Sliding jaw of an air gripper; 1,500 a year. Datum: outer end (radius 34.5 when closed) and underside.
- Housing T-slot: neck 11 mm, undercut 17 × 7 mm with a half-round inner end, centred 23 mm in when closed. Travel 6 mm, greased.
- Wedge: T-head 6.8 × 3 mm on a 3.4 mm web, 41.8° from vertical, running down towards the outer end, its face passing 23 mm in at height 5.5; 550 N.
- Cover: underside at height 12.5, reaching within 22.3 mm of the outer end.
- Finger: M4 screws through two 6 mm sleeves, 4.5 mm long, 13 mm apart, standing 2 mm proud. Tipping 30 Nm.
- Switch target below: 8.68 mm wide, with 9.8 mm wings at height 3.56 to 4.64; set 0 to 14 mm from the end.
- Its spindle, 2.3 mm off centre at height 2.6: M2.5, then a 1.5 mm neck and a 5 × 1.2 mm collar to be held 16 mm in and locked from the outer end.

The jaw is milled soft from four sides, case-hardened, then ground on guides, pad and sleeve seats. 16MnCr5 gives a hard skin over a tough core, which suits knocks.

The neck is ground to 10.94 mm and the foot to 6.94 mm high. Small reliefs where they meet let the wheel run out. The foot is 16.5 mm wide and keeps that width for 21.5 mm, to bear the tipping.

The pad is 21 mm long and 15 mm high. Behind it the jaw steps down to 12.3 mm and slides under the cover.

A sloping T-slot, 7.1 mm wide, takes the wedge's head and leaves walls of 1.9 mm, or 1.8 mm at the wheel's reliefs. Its roots are rounded to 0.5 mm, because these walls carry the pull.

Below, a T-shaped track guides the target. The spindle's collar drops into a cross slot behind a 2 mm bridge, and an M2 set screw through the bridge pinches it. The M4 holes have flat bottoms, since only 0.6 mm is left over that slot.

The part in CadQuery (millimetres):

```python
"""Base jaw."""

import math

import cadquery as cq

JAW_STROKE = 6
PISTON_STROKE = 6.7
RAMP_ANGLE = math.atan2(JAW_STROKE, PISTON_STROKE)
PITCH = {3: 0.5, 4: 0.7}
RUN_OUT = 1.75  # pitches of drilled hole under a blind thread
DRILL_POINT = 140
EDGE = 0.3
FINE_EDGE = 0.2
LEAD = 0.5  # chamfer on an end that must find a slot
FLANGE_T = 4
SLOT_Z = 28
ROOF_Z = 19.5
BOSS_H = 2
BOSS_Z = ROOF_Z - BOSS_H
SLOT_W = 11
UNDERCUT_H = 7
GUIDE_PLAY = 0.06  # the hard coat in the housing's slot takes half of it, and each jaw is ground to suit its slot
JAW_CLOSED = 34.5  # centre to the outer end
JAW_L = 31
JAW_H, JAW_STEP_H = 15, 12.3
JAW_W = SLOT_W - GUIDE_PLAY
PAD_L, STEP_EDGE = 21, 0.4
JAW_HOLE, JAW_HOLE_Y, JAW_HOLE_Z, JAW_HOLE_DEPTH = 1.5, 3.4, 6.3, 2  # two blind holes in the outer end
FOOT_W, FOOT_H = 16.5, UNDERCUT_H - GUIDE_PLAY
JAW_END_W = 10
RELIEF_H, RELIEF_DEPTH = 1.1, 0.15  # run-out for the grinding wheel
FOOT_BEVEL, FOOT_TAPER, FOOT_FILLET = 1.5, (23, 27.5), 5
SLEEVE_X = -4
SLEEVE_PITCH = 13
SLEEVE_D = 6
SLEEVE_SEAT = 2.5
FINGER_SCREW, FINGER_DEPTH = 4, 8
MIDDLE_HOLE, MIDDLE_DEPTH = 3, 6
GREASE_X, GREASE_Y, GREASE_L, GREASE_W, GREASE_DEPTH = (-7, -21), 6.2, 6, 1.8, 0.4
SLEEVES = [(SLEEVE_X, 0), (SLEEVE_X - SLEEVE_PITCH, 0)]
MIDDLE_X = SLEEVE_X - SLEEVE_PITCH / 2
PISTON_HUB_Z = BOSS_Z - PISTON_STROKE - FLANGE_T
PILOT_DEPTH = 2.5  # how deep the wedge's stem sits in the piston
STEM_Z = PISTON_HUB_Z - PILOT_DEPTH
STEM_L = 17.2
WEDGE_H = 8
ARM_W = 6.8
RAMP_R = 11.5  # centre to a ramp's upper edge
HOOK_T = 3
HOOK_WEB = 3.4
LIP_BACK = 5.5
SLOT_ROOT = 0.5
HOOK_EDGE = 0.4
HOOK_PLAY, HOOK_SIDE_PLAY = 0.05, 0.15  # a side; T-slots and the hooks' backs stay as milled and hardened
HOOK_SLOT_W, HOOK_MOUTH = ARM_W + 2 * HOOK_SIDE_PLAY, HOOK_WEB + 2 * HOOK_EDGE
WEDGE_TOP = STEM_L + WEDGE_H
TRACK_L, TRACK_W, TRACK_H, TRACK_CORNER = 14, 8.8, 4.7, 0.85
TRACK_END_L, TRACK_END_W = 1.8, 10.5  # the cutter runs out sideways at the track's end
WING_SLOT, WING_SLOT_H, WING_SLOT_CORNER = 1, 1.2, 3.1  # undercuts beside the track
SPINDLE_Y = -2.3
SPINDLE_Z = 2.6
NECK_D = 1.5
COLLAR_D = 5
COLLAR_L = 1.2
BRIDGE_L, SPINDLE_PLAY = 2, 0.1
CLAMP_SCREW = 2
WING_Z = TRACK_H - WING_SLOT_H
CROSS_SLOT_W = COLLAR_L + SPINDLE_PLAY
CROSS_SLOT_L = COLLAR_D + SPINDLE_PLAY + CROSS_SLOT_W
CROSS_SLOT_H = SPINDLE_Z + COLLAR_D / 2 + SPINDLE_PLAY
NECK_NOTCH_W, NECK_NOTCH_H = NECK_D + SPINDLE_PLAY, SPINDLE_Z + NECK_D / 2 + SPINDLE_PLAY
COLLAR_X = -TRACK_L - BRIDGE_L - CROSS_SLOT_W


def ramp_plane(x, z):
    """The plane of a ramp through (x, z): its x runs down the slope, its z points at the jaw."""
    s, c = math.sin(RAMP_ANGLE), math.cos(RAMP_ANGLE)
    return cq.Plane(origin=(x, 0, z), xDir=(s, 0, -c), normal=(c, 0, s))


def across(ramp):
    """The section square to a ramp: its x runs sideways, its y points at the jaw."""
    return cq.Plane(origin=ramp.origin, xDir=ramp.yDir, normal=ramp.xDir)


def point_length(d):
    return d / 2 / math.tan(math.radians(DRILL_POINT / 2))


def drilled(d, depth):
    return (
        cq.Workplane("XZ")
        .polyline([(0, 0), (d / 2, 0), (d / 2, -depth), (0, -depth - point_length(d))])
        .close()
        .revolve(360, (0, 0, 0), (0, 1, 0))
        .val()
    )


JAW_RAMP = (RAMP_R - JAW_CLOSED, FLANGE_T + STEM_Z + WEDGE_TOP - SLOT_Z - GUIDE_PLAY / 2)
JAW_PLAN = [(0, JAW_END_W / 2), (-FOOT_BEVEL, FOOT_W / 2), (-FOOT_TAPER[0], FOOT_W / 2), (-FOOT_TAPER[1], JAW_W / 2),
            (LEAD - JAW_L, JAW_W / 2), (-JAW_L, JAW_W / 2 - LEAD)]

jaw = (
    cq.Workplane("XY")
    .polyline(JAW_PLAN + [(x, -y) for x, y in reversed(JAW_PLAN)])
    .close()
    .extrude(JAW_H)
    .edges("|Z")
    .edges(cq.selectors.BoxSelector((-FOOT_TAPER[1] - 1, -FOOT_W, 0), (-FOOT_TAPER[1] + 1, FOOT_W, JAW_H)))
    .fillet(FOOT_FILLET)
)
jaw = jaw.cut(
    cq.Workplane("XY", origin=(0, 0, FOOT_H))
    .pushPoints([(0, -JAW_W), (0, JAW_W)])
    .rect(2 * JAW_L, JAW_W)
    .extrude(JAW_H)
)
jaw = jaw.cut(
    cq.Workplane("XY", origin=(0, 0, FOOT_H))
    .pushPoints([(0, -JAW_W / 2), (0, JAW_W / 2)])
    .rect(2 * JAW_L, 2 * RELIEF_DEPTH)
    .extrude(RELIEF_H)
)
jaw = jaw.cut(
    cq.Workplane("XY", origin=(-PAD_L - JAW_L / 2, 0, JAW_STEP_H))
    .rect(JAW_L, FOOT_W)
    .extrude(JAW_H)
)

# Chamfers along the step and the foot, and on the pad's inner corners
jaw = jaw.cut(
    cq.Workplane("YZ", origin=(-PAD_L, 0, 0))
    .pushPoints([(side * JAW_W / 2, JAW_STEP_H) for side in (-1, 1)])
    .polygon(4, 2 * STEP_EDGE)
    .extrude(-JAW_L)
)
jaw = jaw.cut(
    cq.Workplane("YZ")
    .pushPoints([(side * FOOT_W / 2, FOOT_H) for side in (-1, 1)])
    .polygon(4, 2 * EDGE)
    .extrude(-JAW_L)
)
jaw = jaw.cut(
    cq.Workplane("XY", origin=(0, 0, JAW_STEP_H - STEP_EDGE))
    .pushPoints([(-PAD_L, side * JAW_W / 2) for side in (-1, 1)])
    .polygon(4, 2 * STEP_EDGE)
    .extrude(JAW_H)
)

# Sloping T-slot for the wedge's hook, with rounded roots
ramp = ramp_plane(*JAW_RAMP)
jaw = jaw.cut(
    cq.Workplane(ramp)
    .workplane(offset=-LIP_BACK)
    .rect(2 * JAW_L, 2 * FOOT_W)
    .extrude(-JAW_H)
)
hook_slot = (
    cq.Workplane(across(ramp))
    .workplane(offset=-JAW_L)
    .center(0, -HOOK_T / 2)
    .rect(HOOK_SLOT_W, HOOK_T + 2 * HOOK_PLAY)
    .extrude(2 * JAW_L)
    .edges(cq.selectors.ParallelDirSelector(ramp.xDir))
    .fillet(SLOT_ROOT)
)
hook_mouth = (
    cq.Workplane(across(ramp))
    .workplane(offset=-JAW_L)
    .center(0, -HOOK_T / 2 - JAW_H / 2)
    .rect(HOOK_MOUTH, JAW_H)
    .extrude(2 * JAW_L)
)
jaw = jaw.cut(hook_slot).cut(hook_mouth)

# Finger face and outer end
finger_core = FINGER_SCREW - PITCH[FINGER_SCREW]
middle_core = drilled(MIDDLE_HOLE - PITCH[MIDDLE_HOLE], MIDDLE_DEPTH + RUN_OUT * PITCH[MIDDLE_HOLE])
end_hole = drilled(JAW_HOLE, JAW_HOLE_DEPTH)
jaw = (
    jaw.faces(">Z")
    .workplane(origin=(0, 0, JAW_H))
    .pushPoints(SLEEVES)
    .hole(finger_core, FINGER_DEPTH + RUN_OUT * PITCH[FINGER_SCREW])
    .pushPoints(SLEEVES)
    .hole(FINGER_SCREW, FINGER_DEPTH)
    .pushPoints(SLEEVES)
    .cskHole(SLEEVE_D, SLEEVE_D + 2 * FINE_EDGE, 90, SLEEVE_SEAT)
    .pushPoints([(MIDDLE_X, 0)])
    .cutEach(lambda loc: middle_core.moved(loc), True)
    .pushPoints([(MIDDLE_X, 0)])
    .cskHole(MIDDLE_HOLE, MIDDLE_HOLE + 2 * FINE_EDGE, 90, MIDDLE_DEPTH)
)
jaw = (
    jaw.faces(">X")
    .workplane(origin=(0, 0, 0))
    .pushPoints([(-JAW_HOLE_Y, JAW_HOLE_Z), (JAW_HOLE_Y, JAW_HOLE_Z)])
    .cutEach(lambda loc: end_hole.moved(loc), True)
)

# Track for the switch target
track = cq.Workplane("XY").rect(2 * TRACK_L, TRACK_W).extrude(TRACK_H)
track_end = (
    cq.Workplane("XY")
    .center(-TRACK_L + TRACK_END_L / 2, 0)
    .rect(TRACK_END_L, TRACK_END_W)
    .extrude(TRACK_H)
    .edges("|Z")
    .fillet(TRACK_CORNER)
)
wings = (
    cq.Workplane("XY", origin=(0, 0, WING_Z))
    .rect(2 * TRACK_L, TRACK_W + 2 * WING_SLOT)
    .extrude(WING_SLOT_H)
    .edges("|Z")
    .fillet(WING_SLOT_CORNER)
)
jaw = jaw.cut(track).cut(track_end).cut(wings)

# Cross slot for the spindle's collar; the bridge has a notch for its neck, and the clamp thread
jaw = jaw.cut(
    cq.Workplane("XY")
    .center(COLLAR_X + CROSS_SLOT_W / 2, SPINDLE_Y)
    .slot2D(CROSS_SLOT_L, CROSS_SLOT_W, 90)
    .extrude(CROSS_SLOT_H)
)
jaw = jaw.cut(
    cq.Workplane("XY")
    .center(-TRACK_L - BRIDGE_L / 2, SPINDLE_Y)
    .rect(BRIDGE_L, NECK_NOTCH_W)
    .extrude(NECK_NOTCH_H)
)
jaw = jaw.cut(
    cq.Workplane("YZ", origin=(-TRACK_L, 0, SPINDLE_Z))
    .circle(CLAMP_SCREW / 2)
    .extrude(-BRIDGE_L)
)

# Grease pockets
jaw = jaw.cut(
    cq.Workplane("XY")
    .pushPoints([(x, side * GREASE_Y) for x in GREASE_X for side in (-1, 1)])
    .slot2D(GREASE_L, GREASE_W)
    .extrude(GREASE_DEPTH)
)

result = jaw
```
